Rear end of a servo motor: it carries the second bearing, houses the encoder and wiring, and supports two cable connectors. Make 5,000 a year, sealed to IP65.

From the housing's joint face and the axis, in mm; x to the right seen from the shaft end, y up:
- Housing 88.8 square, bore 78; M4 threads at (±39.8, 23) and (±23, -39.8), screws from behind.
- Bearing 35 × 11, front face 7.5 ahead; its outer ring slides against a 34.5 wave washer and must not creep. The washer works at 1.6 high, of which the bearings' play and minus widths give 0.2. 153 N across, 140 N along.
- Encoder 37.5 across, on M3 screws at (±23, 0), 11 behind; it reaches 24.2 further.
- Two stator sockets with plugs, at radius 27.4 and angles of 75 and 113°, reach 13 behind.
- Connector plate 34 × 81, underside at y = 46, centred 17.5 behind: M3 at ±35.6 across and ±12 along, 16 mm ports at ±19.
- Flat-rimmed cover 36 behind, on four M4 screws, with a seal.
- An M3 earth screw and two cable ties inside.

A wide pad, a round hub and an irregular room in one piece call for a casting. A356 in a gravity die suits the volume.

The upper M4 screws decide the outline. Beside them the walls draw in to a waist about 70 wide, so that heads and key pass. From there they lean outward to carry the 81 mm plate. The screws clamp ears only 3 thick.

The hub stands 7.5 into the housing. Its pocket is 35.02, so the bearing slides, and an O-ring in a 2 mm groove brakes the outer ring. Joint face, spigot and pocket are turned in one chucking, which keeps the bearing true to the housing.

A curved window, about 9 wide, lets both sockets and their plugs through the 5.1 mm wall; it stays as cast. Encoder and earth bosses run on as ribs to the side walls. Two shelves in the upper corners have 4 mm holes for the ties. The rear face has a groove 1.15 deep for a 1.5 cord, inside the cover's screws.

The model, in build123d:

```python
"""Rear bell."""

from functools import cache
from math import cos, radians, sin, sqrt, tan
from build123d import *

FRAME = 88.8
FLANGE_T = 10.2
HOUSING_L = 74
BELL_L = 36
HOUSING_X = -FLANGE_T
BELL_X = HOUSING_X - HOUSING_L
TIE_CIRCLE, TIE_ANGLE = 92, 30  # the M4 screws into the housing
TIE_FAR, TIE_NEAR = TIE_CIRCLE / 2 * cos(radians(TIE_ANGLE)), TIE_CIRCLE / 2 * sin(radians(TIE_ANGLE))
REAR_TIES = [(TIE_FAR, TIE_NEAR), (-TIE_FAR, TIE_NEAR), (-TIE_NEAR, -TIE_FAR), (TIE_NEAR, -TIE_FAR)]
TAP_DRILL = {2.5: 2.05, 3: 2.5, 4: 3.3, 5: 4.2}
CLEAR = {2.5: 2.7, 3: 3.4, 4: 4.5}
LEAD_IN = 0.5
STOCK, DRAFT, CORE_DRAFT, CAST_R = 1.1, 2, 2, 1.5  # of the gravity die castings
LAND, SCALLOP_R, EDGE_R = 27.8, 7.5, 1
GROOVE_FROM, GROOVE_ROOT, GROOVE_TO, GROOVE_DEPTH = 9.6, 16, 19.6, 3.3
STATOR_D = 78
SPIGOT_L, SPIGOT_PLAY, SPIGOT_BORE = 5.5, 0.04, 69
GLAND_DEPTH = 1.4
GLAND_W = 2.5
GLAND_AT = 1.3
REAR_BEARING = (15, 35, 11)
WAVE_GAP = 1.4
CREEP_GROOVE_D = 37.5
CREEP_GROOVE_W = 2
CREEP_Z = 2.5
SLIDE_PLAY = 0.02
PAD_Y, PAD_HALF, WAIST_HALF, SHOULDER_Y, SKIRT_Y, BELLY_R = 46, 42.5, 33.4, 17.6, -29.2, 41.5
NOTCH_ROOT, NOTCH_W, NOTCH_BLEND = 13.4, 9, 2  # the flange is notched behind the housing's grooves
NOTCH_DRAFT = 4  # the die's halves shut on each other along the notches' flanks
BELL_CORNER_R, WAIST_R, BELL_EDGE_R, EAR_T, PAD_STOCK = 3.6, 5, 2.1, 3, 2.5
BELL_WALL, REAR_HUB_D, REAR_HUB_Z, REAR_LIP_D, REAR_LIP_T = 4, 43, 7.5, 26, 3
POCKET_Z = REAR_HUB_Z - REAR_BEARING[2] - WAVE_GAP
WINDOW_R, WINDOW_W, WINDOW_FROM, WINDOW_ARC = 28.3, 9.2, 66, 60  # for the stator's two sockets
SHELF_AT, SHELF_Z, SHELF_HOLE = (21, 32.5), -9, 6  # under each port, for a cable tie's stud
BOSS_D, BOSS_SPOT_D, BOSS_Z, TETHER_HOLES = 6.5, 8, -11, [(23, 0), (-23, 0)]
EARTH_AT, EARTH_Z = (-33.3, 0), -24
BOSSES = [*[(x, y, BOSS_Z) for x, y in TETHER_HOLES], (*EARTH_AT, EARTH_Z)]
SHELVES = [(side * SHELF_AT[0], SHELF_AT[1]) for side in (-1, 1)]
COVER_HOLES = [(31.6, 34.4), (-31.6, 34.4), (-38.8, -23.4), (38.8, -23.4)]
ROOM_R, ROOM_HALF, ROOM_WAIST, ROOM_NECK, ROOM_TOP = 35.9, 38.8, 47, 25.8, 39.8
M3_TAP, M3_DRILL, M4_TAP, M4_DRILL = 6, 7.5, 8, 10  # depths
FACE_GROOVE_W = 2
FACE_GROOVE_DEPTH = 1.15
COVER_SEAL_OUT = 1.9
PLATE_X = BELL_X - 17.5
PLATE_HOLES = [(x, y) for y in (-35.6, 35.6) for x in (-12, 12)]
CONNECTOR_Y, LEAD_HOLE_D, PAD_PORT_DEPTH = 19, 16, 10
TIE_STUD_D = 4
UP = (Align.CENTER, Align.CENTER, Align.MIN)
DOWN = (Align.CENTER, Align.CENTER, Align.MAX)


def rounded(corners):
    """A face from corners (x, y) or (x, y, radius)."""
    with BuildSketch() as face:
        with BuildLine():
            Polyline(*[c[:2] for c in corners], close=True)
        make_face()
        for x, y, r in (c for c in corners if len(c) > 2 and c[2]):
            fillet(face.vertices().sort_by_distance((x, y, 0))[0], r)
    flat = face.face()
    return flat if flat.normal_at().Z > 0 else -flat


def section(corners):
    """Half a section (radius, z), to be revolved about Z."""
    return Plane.XZ * rounded(corners)


def level(z):
    return Plane.XY.offset(z)


def both_sides(half):
    """An outline from its right half, which runs upward."""
    return half + [(-x, *rest) for x, *rest in reversed(half) if x]


def drafted(face, z0, z1, angle):
    """The face at z0, drawn to z1 and narrowing by the angle (widening, if that is negative)."""
    with BuildPart() as body:
        extrude(level(z0) * face, amount=abs(z1 - z0), dir=(0, 0, 1 if z1 > z0 else -1))
        sides = [f for f in body.faces() if abs(f.normal_at().Z) < 0.5]
        draft(sides, Plane((0, 0, z0), z_dir=(0, 0, z1 - z0)), angle)
    return body.part


def drilled_hole(d, depth):
    """A blind hole from z = 0 down, with the drill's point."""
    with BuildPart() as hole:
        revolve(section([(0, 0), (d / 2, 0), (d / 2, -depth), (0, -depth - d / 2 * tan(radians(31)))]), Axis.Z)
    return hole.part


def tapped_hole(size, thread, depth):
    with BuildPart() as hole:
        add(drilled_hole(TAP_DRILL[size], depth))
        Cylinder(size / 2, thread, align=DOWN)
    return hole.part


def spigot_profile(bore):
    """(radius, length) along a bell's spigot from its tip to the joint face: lead-in, land, O-ring groove, land."""
    r, root = (bore - SPIGOT_PLAY) / 2, bore / 2 - GLAND_DEPTH
    return [(r - LEAD_IN, SPIGOT_L), (r, SPIGOT_L - LEAD_IN), (r, GLAND_AT + GLAND_W), (root, GLAND_AT + GLAND_W), (root, GLAND_AT), (r, GLAND_AT), (r, 0)]


def housing_corners():
    half, root = FRAME / 2, FRAME / 2 - GROOVE_DEPTH
    upper = [(half, GROOVE_FROM, 2 * EDGE_R), (root, GROOVE_ROOT, EDGE_R), (half, GROOVE_TO, EDGE_R), (half, LAND, EDGE_R), (LAND, LAND, SCALLOP_R), (LAND, half, EDGE_R)]
    return both_sides([(x, -y, r) for x, y, r in reversed(upper)] + upper)


def bell_corners():
    """The rear bell at its joint face: round belly, side walls, a waist for the upper screws, and the pad."""
    half, belly = FRAME / 2, BELLY_R * sqrt(2)
    return both_sides([(0, -belly, BELLY_R - 3), (belly + SKIRT_Y, SKIRT_Y, 2), (half, SKIRT_Y, BELL_CORNER_R), (half, SHOULDER_Y, BELL_CORNER_R), (WAIST_HALF, SHOULDER_Y, WAIST_R), (PAD_HALF, PAD_Y + PAD_STOCK, BELL_CORNER_R)])


def cavity_corners(out=0):
    """The encoder's room at the rear face, or a line that runs so far outside it."""
    belly, waist, half, neck = (ROOM_R + out) * sqrt(2), ROOM_WAIST + out * sqrt(2), ROOM_HALF + out, ROOM_NECK + out
    return both_sides([(0, -belly, ROOM_R + out), (half, half - belly, 6 + out), (half, waist - half, 6 + out), (neck, waist - neck, 7 - out), (neck, ROOM_TOP + out, 4 + out)])


def flange_notches():
    half = FRAME / 2
    with BuildPart() as notches:
        for side in (1, -1):
            for y in (NOTCH_ROOT, -NOTCH_ROOT):
                corners = [(side * (half + 1), y - NOTCH_W / 2), (side * (half - GROOVE_DEPTH), y, 2.5), (side * (half + 1), y + NOTCH_W / 2)]
                add(drafted(rounded(corners), STOCK, -EAR_T, NOTCH_DRAFT))
        fillet([e for e in notches.edges().group_by(Axis.Z)[0] if abs(e.center().X) < half + 0.5], NOTCH_BLEND)
    return notches.part


def socket_window(width=WINDOW_W):
    with BuildSketch() as window:
        SlotArc(Edge.make_circle(WINDOW_R, start_angle=WINDOW_FROM, end_angle=WINDOW_FROM + WINDOW_ARC), width)
    return drafted(window.face(), STOCK, -BELL_WALL, 3)


REAR_SEAT = [(REAR_BEARING[1] / 2 + LEAD_IN, REAR_HUB_Z), ((REAR_BEARING[1] + SLIDE_PLAY) / 2, REAR_HUB_Z - LEAD_IN), ((REAR_BEARING[1] + SLIDE_PLAY) / 2, POCKET_Z), (REAR_LIP_D / 2, POCKET_Z), (REAR_LIP_D / 2, POCKET_Z - REAR_LIP_T - 1)]
PAD_HOLES = [(y, PLATE_X - BELL_X + x) for x, y in PLATE_HOLES]  # across, along
PAD_PORTS = [(y, PLATE_X - BELL_X) for y in (-CONNECTOR_Y, CONNECTOR_Y)]


@cache
def rear_bell_room():
    """What the die's core forms from the rear: the encoder's room, less the hub and the bosses that stand in it."""
    hub_end = POCKET_Z - REAR_LIP_T
    with BuildPart() as room:
        add(drafted(rounded(cavity_corners()), -BELL_L - STOCK, -BELL_WALL, CORE_DRAFT))
        revolve(section([(0, -BELL_WALL), (REAR_HUB_D / 2, -BELL_WALL), (REAR_HUB_D / 2 - 0.3, hub_end, 1.5), (0, hub_end)]), Axis.Z, mode=Mode.SUBTRACT)
        for x, y, z in BOSSES:
            with BuildSketch(mode=Mode.PRIVATE) as boss:  # each runs on as a rib to the side wall
                SlotCenterPoint((2 * x, y), (x, y), BOSS_D)
            add(drafted(boss.face(), z - STOCK, 0, -DRAFT - 1), mode=Mode.SUBTRACT)
        with BuildSketch(mode=Mode.PRIVATE) as shelves:  # they fill the upper corners
            with Locations(*[(x + BOSS_D / 2 * x / abs(x), y + BOSS_D / 2) for x, y in SHELVES]):
                RectangleRounded(2 * BOSS_D, 2 * BOSS_D, BOSS_D / 2)
        for shelf in shelves.faces():
            add(drafted(shelf, SHELF_Z, 0, -DRAFT - 1), mode=Mode.SUBTRACT)
        rib_roots = [e for e in room.edges() if abs(e.center().X) > ROOM_R and abs(e.center().Y) < BOSS_D - 1 and -BELL_L < e.center().Z < -BELL_WALL - 1]
        fillet([*room.edges().group_by(Axis.Z)[-1], *rib_roots], CAST_R)
    return room.part


@cache
def rear_bell_casting():
    spigot, seat, lip = STATOR_D / 2 + STOCK, REAR_BEARING[1] / 2 - STOCK, REAR_LIP_D / 2 - STOCK
    ears = rounded([corner for corner in housing_corners() if abs(corner[1]) >= LAND])
    with BuildPart() as bell:
        add(drafted(rounded(bell_corners()), STOCK, -BELL_L - STOCK, DRAFT))
        fillet(bell.edges().group_by(Axis.Z)[0], BELL_EDGE_R)
        add(drafted(ears, STOCK, -EAR_T, DRAFT))
        add(rear_bell_room(), mode=Mode.SUBTRACT)
        revolve(section([(0, 0), (spigot + 1.8, 0), (spigot + 1.8, STOCK), (spigot + 0.3, STOCK, CAST_R), (spigot, SPIGOT_L + STOCK), (SPIGOT_BORE / 2 + 0.4, SPIGOT_L + STOCK), (SPIGOT_BORE / 2, STOCK, CAST_R),
                         (REAR_HUB_D / 2 + 0.5, STOCK, CAST_R), (REAR_HUB_D / 2, REAR_HUB_Z + STOCK), (0, REAR_HUB_Z + STOCK)]), Axis.Z)
        revolve(section([(0, REAR_HUB_Z + STOCK), (seat, REAR_HUB_Z + STOCK), (seat - 0.6, POCKET_Z + STOCK, CAST_R), (lip, POCKET_Z + STOCK), (lip - 0.3, POCKET_Z - REAR_LIP_T), (0, POCKET_Z - REAR_LIP_T)]), Axis.Z, mode=Mode.SUBTRACT)
        add(socket_window(), mode=Mode.SUBTRACT)
        add(flange_notches(), mode=Mode.SUBTRACT)
    return bell.part


pad = Plane((0, PAD_Y, 0), x_dir=(1, 0, 0), z_dir=(0, 1, 0))
with BuildPart() as bell:
    add(rear_bell_casting())
    revolve(section([(SPIGOT_BORE / 2, SPIGOT_L), *spigot_profile(STATOR_D), (FRAME, 0), (FRAME, REAR_HUB_Z), (SPIGOT_BORE / 2, REAR_HUB_Z)]), Axis.Z, mode=Mode.SUBTRACT)
    revolve(section([(0, REAR_HUB_Z), *REAR_SEAT, (0, REAR_SEAT[-1][1])]), Axis.Z, mode=Mode.SUBTRACT)
    with Locations((0, 0, CREEP_Z)):
        Cylinder(CREEP_GROOVE_D / 2, CREEP_GROOVE_W, align=UP, mode=Mode.SUBTRACT)
    split(bisect_by=level(REAR_HUB_Z), keep=Keep.BOTTOM)
    split(bisect_by=level(-BELL_L), keep=Keep.TOP)
    split(bisect_by=pad, keep=Keep.BOTTOM)
    with BuildSketch(level(-BELL_L)):  # the groove of the cover's seal
        add(rounded(cavity_corners(COVER_SEAL_OUT + FACE_GROOVE_W / 2)))
        add(rounded(cavity_corners(COVER_SEAL_OUT - FACE_GROOVE_W / 2)), mode=Mode.SUBTRACT)
    extrude(amount=FACE_GROOVE_DEPTH, mode=Mode.SUBTRACT)
    with Locations(*[(x, y, 1) for x, y in REAR_TIES]):
        Cylinder(CLEAR[4] / 2, EAR_T + 1, align=DOWN, mode=Mode.SUBTRACT)
    with Locations(*[Location((x, y, -BELL_L), (180, 0, 0)) for x, y in COVER_HOLES]):
        add(tapped_hole(4, M4_TAP, M4_DRILL), mode=Mode.SUBTRACT)
    with Locations(*[Location(at, (180, 0, 0)) for at in BOSSES]):
        Cylinder(BOSS_SPOT_D / 2, 2 * STOCK, align=UP, mode=Mode.SUBTRACT)
        add(tapped_hole(3, M3_TAP, M3_DRILL), mode=Mode.SUBTRACT)
    with Locations(*[Location((x, y, SHELF_Z), (180, 0, 0)) for x, y in SHELVES]):
        add(drilled_hole(TIE_STUD_D, SHELF_HOLE), mode=Mode.SUBTRACT)
    with Locations(pad):
        with Locations(*[(x, -z) for x, z in PAD_HOLES]):
            add(tapped_hole(3, M3_TAP, M3_DRILL), mode=Mode.SUBTRACT)
        with Locations(*[(x, -z) for x, z in PAD_PORTS]):
            Cylinder(LEAD_HOLE_D / 2, PAD_PORT_DEPTH, align=DOWN, mode=Mode.SUBTRACT)

result = bell.part
```
